The base of a 102 kg bench shaker is a steel plate, 19 mm thick, with a visible border. Design the border's left side. Heights are from the plate's top, lengths from the front joint.
- Length: 630 mm, from a moulded corner to an end cap.
- Outline, as on the corner: outer face 36.5 mm outside the plate's edge, top at 96 mm with its edge rounded to 6 mm, rounded beneath to 70 mm radius; plinth set back 32 mm, ending at −20 mm.
- Plate: M4 threads 18 mm inside its edge, at 37.5, 317.5 and 507.5 mm.
- Deck: rests at 96 mm; M4 screws come down 2 mm outside the plate's edge, at 14.5, 147.5, 312.5 and 577.5 mm.
- End cap: two 4.2 mm tapping screws, 6.5 mm inside the edge at 86.5 mm and 2.5 mm inside at 8 mm.
- People lift the machine by the plinth's lower edge.
- The right side and front need 708 and 300 mm of the same outline.
- 400 machines a year.

One outline serves three sides, so an extrusion suits it: 0.63 + 0.71 + 0.30 = 1.64 m per machine, or about 650 m a year from one die. The lengths are then sawn, drilled and tapped. Aluminium 6063-T6 takes the curved skin and the thicker seats in one section.

The skin is 3 mm. It thickens to a 6 mm ledge under the deck, where an M4 thread gets over eight turns. A 4 mm foot lies on the plate and takes the three lower screws.

Two round ports, 3.4 mm across, run the whole length and take the end cap's tapping screws, so the ends need no drilling. The ports and the section itself are open on one side. With no closed hollow, the die needs no core.

The plinth hangs 1.5 mm outside the plate's edge and ends about 1 mm below its underside, so it hides the steel. Its lower edge is rounded to 0.5 mm for the hands that lift there.

The part in FreeCAD (millimetres):

```python
"""Left rail."""

import math

import FreeCAD as App
import Part
from FreeCAD import Vector

M4_CLEAR = 4.5
REAR = 342
NOSE_X, NOSE_Y, NOSE_R, EDGE_R, WALL = 337.5, -360, 70, 6, 3
PLINTH, PLINTH_Z, CHASSIS_TOP, BASE_TOP = 32, 12, 32, 128
CORNER_LEG = 62.5
CAP_T = 9.53
LEDGE, LEDGE_T, FOOT, FOOT_T, FOOT_SCREW = 48, 6, 62, 4, 54.5  # the rail's inside, from its nose
PORTS, PORT_D, TIP_R = [(43, 118.5), (39, 40)], 3.4, 0.5
PORT_R = 4.5
DECK_SCREW_X = 303
DECK_SCREW_YS = (-283, -150, 15, 280)
RAIL_END = REAR - CAP_T
RAIL_SCREW_YS = (-260, 20, 210)


def corner(x, z):
    return [Vector(x, 0, z)]


def bend(x, z, radius, first, last):
    """Three points of an arc around (x, z), between two angles in degrees."""
    angles = [math.radians(a) for a in (first, (first + last) / 2, last)]
    return [Vector(x + radius * math.cos(a), 0, z + radius * math.sin(a)) for a in angles]


def outline(*parts):
    """A face in the XZ plane, from corners and bends joined by straight lines."""
    edges = []
    for part, following in zip(parts, parts[1:] + parts[:1]):
        if len(part) == 3:
            edges.append(Part.Arc(*part).toShape())
        edges.append(Part.makeLine(part[-1], following[0]))
    return Part.Face(Part.Wire(edges))


def port(x, z, mouth, first, last):
    """A screw port's bends: outside to the mouth, round the bore, and outside again."""
    half = math.degrees(math.atan2(3, 6))
    return [
        bend(x, z, PORT_R, first, mouth - half),
        bend(x, z, PORT_D / 2, mouth - half, mouth + half - 360),
        bend(x, z, PORT_R, mouth + half, last),
    ]


def holes(x, ys, z, d, depth=8):
    """Cylinders that reach to the depth on both sides of z."""
    return [Part.makeCylinder(d / 2, 2 * depth, Vector(x, y, z - depth)) for y in ys]


def rail_section():
    inside = PLINTH + WALL
    nose_z, edge_z = CHASSIS_TOP + NOSE_R, BASE_TOP - EDGE_R
    # where the nose meets the plinth, outside and inside
    outer_end = 180 + math.degrees(math.acos((NOSE_R - PLINTH) / NOSE_R))
    inner_end = 180 + math.degrees(math.acos((NOSE_R - inside) / (NOSE_R - WALL)))

    # screw ports for the end caps
    (upper_x, upper_z), (lower_x, lower_z) = PORTS
    ledge_z = BASE_TOP - LEDGE_T
    at_ledge = math.degrees(math.asin((ledge_z - upper_z) / PORT_R))
    upper_port = port(upper_x, upper_z, -90, -180 - at_ledge, at_ledge)

    foot_z = CHASSIS_TOP + FOOT_T
    at_foot = math.degrees(math.asin((foot_z - lower_z) / PORT_R))
    slope = (45 - 44.4) / (lower_x - PLINTH - 1)  # the top of the lower port's block
    tilt = math.atan(slope)
    at_slope = 90 + math.degrees(math.acos((44.4 - lower_z) * math.cos(tilt) / PORT_R) - tilt)
    lower_port = port(lower_x, lower_z, 45, at_foot, at_slope)

    return outline(
        corner(LEDGE, BASE_TOP),
        bend(EDGE_R, edge_z, EDGE_R, 90, 180),
        bend(NOSE_R, nose_z, NOSE_R, 180, outer_end),
        # the plinth's lower edge, where hands lift the machine
        bend(PLINTH + TIP_R, PLINTH_Z + TIP_R, TIP_R, 180, 270),
        bend(inside - TIP_R, PLINTH_Z + TIP_R, TIP_R, 270, 360),
        corner(inside, CHASSIS_TOP),
        corner(FOOT, CHASSIS_TOP),
        corner(FOOT, foot_z),
        *lower_port,
        corner(inside, 44.4 + slope * (lower_x - inside)),
        bend(NOSE_R, nose_z, NOSE_R - WALL, inner_end, 180),
        bend(EDGE_R, edge_z, EDGE_R - WALL, 180, 90),
        corner(12, BASE_TOP - WALL),
        corner(22, ledge_z),
        *upper_port,
        corner(LEDGE, ledge_z),
    )


def rail(length, foot_holes, ledge_holes=()):
    """Along Y from 0, the nose at x = 0 facing -x; the plate's top is at z = 32, its edge at x = 36.5."""
    body = rail_section().extrude(Vector(0, length, 0))
    screws = holes(FOOT_SCREW, foot_holes, CHASSIS_TOP, M4_CLEAR)
    screws += holes(NOSE_X - DECK_SCREW_X, ledge_holes, BASE_TOP, 4)
    return body.cut(screws)


start = NOSE_Y + CORNER_LEG

result = rail(RAIL_END - start, [y - start for y in RAIL_SCREW_YS], [y - start for y in DECK_SCREW_YS])
Part.show(result)
```
